A toothed pulley turns in this housing at the end of a belt axis. Datum: the pulley's axis, at the belt's middle. The beam's end face is 41 mm away, with two M6 threads 10 either side of the middle along the axis, and two 4 mm pins at 17.5, standing 6 out. The pulley is 49 across its flanges and 30 wide. Its 25 mm belt runs off to the beam 22 either side of the axis, and both runs together pull up to 900 N.

The shaft's bearings are 28 x 8, their inner faces 42 apart. You hold one, with a 1 mm spring washer behind it. A lid, 82 x 88 with a 51.9 spigot, seats 28 from the middle and holds the other; its four M5 screws are on a 49.5 square. Buffers with M5 studs 7 long face the beam, 38 from the axis and 21 either side of the middle. Once the axis is built in, its carriage can't get to them: shock absorbers elsewhere stop it 65 mm short, and if those fail, metal meets metal there. The housing is used either way up. A 36 mm wide, 1 mm strip covers its outer face. 90 a year.

The belt pulls the housing against the beam, and the carriage doesn't reach the buffers to push it off, so the two M6 screws only have to keep it there. Their heads can be reached only from the outer face. I run 11 mm counterbores from there through the pulley's room, before the pulley is in, and leave 9 mm of metal under the heads. The strip covers the mouths in a 1 mm recess.

At 90 a year I mill it from 6061-T6 block, 82 x 88 to match the lid and 64 deep, and anodise it. A 52 mm bore clears the pulley's flanges by 1.5 and takes the lid's spigot. The 28 mm seat is bored behind it from the same side, so both are in line. It is 10 deep, of which the bearing uses 8 and the washer 1.

Two slots of 10 x 36 let the belt out. The pins go into reamed holes 7 deep. Buffer threads on both sides of the axis let one piece serve either way up. The closed side has a 50 mm square recess, 4 deep.

The model, in CadQuery:

```python
"""End housing."""

import math
import cadquery as cq

DOWEL_D = 4
DOWEL_DEPTH = 7
DOWEL_FIT = 0.02
PORT_Y = 10
DOWEL_Y = 17.5
HOUSING_L, HOUSING_W, HOUSING_H, LID_T, EDGE_R, EDGE_CHAMFER = 82, 72, 88, 8, 3, 2.5
RECESS = 50
RECESS_DEPTH = 4
FLANGE_PCD = 70
CAVITY_D, BEARING_IN = 52, 21
BEARING_D = 28
BEARING_W = 8
WAVE_T = 1
PASSAGE, PASSAGE_R, PASSAGE_END = (10, 36, 20.5), 4.5, 3  # height, width and offset of the belt's two passages
STRIP_W, STRIP_T, STRIP_PLAY = 36, 1, 0.4
LEAD_IN = 0.5
BUFFERS_AT = (21, 38)
BACK = (1, 0, 0)
DOWN = (0, 0, -1)
SIDES = (-1, 1)
COARSE = {3: 0.5, 4: 0.7, 5: 0.8, 6: 1, 8: 1.25, 12: 1.75}
CLEARANCE = {3: 3.4, 4: 4.5, 5: 5.5, 6: 6.6, 8: 9}
COUNTERBORE = {4: 8, 5: 10, 6: 11}


def four(a, b):
    return [(i * a, j * b) for i in SIDES for j in SIDES]


FLANGE_HOLES = four(*[round(FLANGE_PCD / 2 * math.sqrt(0.5), 2)] * 2)


def blind_holes(part, points, way, *steps):
    """Cuts holes with a drill point, from points on the part's face along way; steps are (diameter, depth)."""
    outline, top = [(0, 0)], 0
    for d, bottom in steps:
        outline += [(d / 2, top), (d / 2, bottom)]
        top = bottom
    outline.append((0, top + 0.3 * steps[-1][0]))
    cutter = cq.Workplane("XZ").polyline(outline).close().revolve(360, (0, 0, 0), (0, 1, 0)).val()
    for p in points:
        part = part.cut(cq.Workplane(obj=cutter.moved(cq.Plane(origin=p, normal=way).location)))
    return part


def tapped(part, points, way, m, thread):
    step = COARSE[m]
    return blind_holes(part, points, way, (m, thread), (round(m - step + 0.001, 1), thread + 3 * step))


LID_FACE = HOUSING_W / 2 - LID_T
SEAT_FLOOR = BEARING_IN + BEARING_W
HOUSING_GRIP = 9  # metal under the heads of its two screws

body = (
    cq.Workplane("XY", origin=(0, 0, -HOUSING_W / 2))
    .box(HOUSING_L, HOUSING_H, HOUSING_W - LID_T, centered=(True, True, False))
    .edges("|Z")
    .fillet(EDGE_R)
    .faces("<Z")
    .edges()
    .chamfer(EDGE_CHAMFER)
)

# The square recess in the housing's closed side, with a round ear at each corner
recess = (
    cq.Workplane("XY", origin=(0, 0, -HOUSING_W / 2))
    .rect(RECESS, RECESS)
    .extrude(RECESS_DEPTH)
    .pushPoints(FLANGE_HOLES)
    .circle(COUNTERBORE[5] / 2)
    .extrude(RECESS_DEPTH)
)
body = body.cut(recess)

# The cavity and the bearing's seat, each with a lead-in at its mouth
shoulder = 1 - BEARING_IN
floor = -SEAT_FLOOR - WAVE_T
bores = (
    cq.Workplane("XZ")
    .polyline([
        (0, LID_FACE),
        (CAVITY_D / 2 + LEAD_IN, LID_FACE),
        (CAVITY_D / 2, LID_FACE - LEAD_IN),
        (CAVITY_D / 2, shoulder),
        (BEARING_D / 2 + LEAD_IN, shoulder),
        (BEARING_D / 2, shoulder - LEAD_IN),
        (BEARING_D / 2, floor),
        (0, floor),
    ])
    .close()
    .revolve(360, (0, 0, 0), (0, 1, 0))
)
body = body.cut(bores)

for s in SIDES:
    passage = (
        cq.Workplane("YZ", origin=(-PASSAGE_END, s * PASSAGE[2], 0))
        .rect(*PASSAGE[:2])
        .extrude(-HOUSING_L)
        .edges("|X")
        .fillet(PASSAGE_R)
    )
    body = body.cut(passage)

strip = (
    cq.Workplane("YZ", origin=(HOUSING_L / 2 - STRIP_T, 0, 0))
    .rect(HOUSING_H, STRIP_W + STRIP_PLAY)
    .extrude(HOUSING_L / 2)
)
body = body.cut(strip)

body = (
    body.copyWorkplane(cq.Workplane("YZ", origin=(HOUSING_L / 2, 0, 0)))
    .pushPoints([(0, s * PORT_Y) for s in SIDES])
    .cboreHole(CLEARANCE[6], COUNTERBORE[6], HOUSING_L - HOUSING_GRIP)
)

body = blind_holes(body, [(-HOUSING_L / 2, 0, s * DOWEL_Y) for s in SIDES], BACK, (DOWEL_D + DOWEL_FIT, DOWEL_DEPTH))
body = tapped(body, [(*p, LID_FACE) for p in FLANGE_HOLES], DOWN, 5, 10.5)
body = tapped(body, [(-HOUSING_L / 2, y, z) for z, y in four(*BUFFERS_AT)], BACK, 5, 8.5)

result = body
```
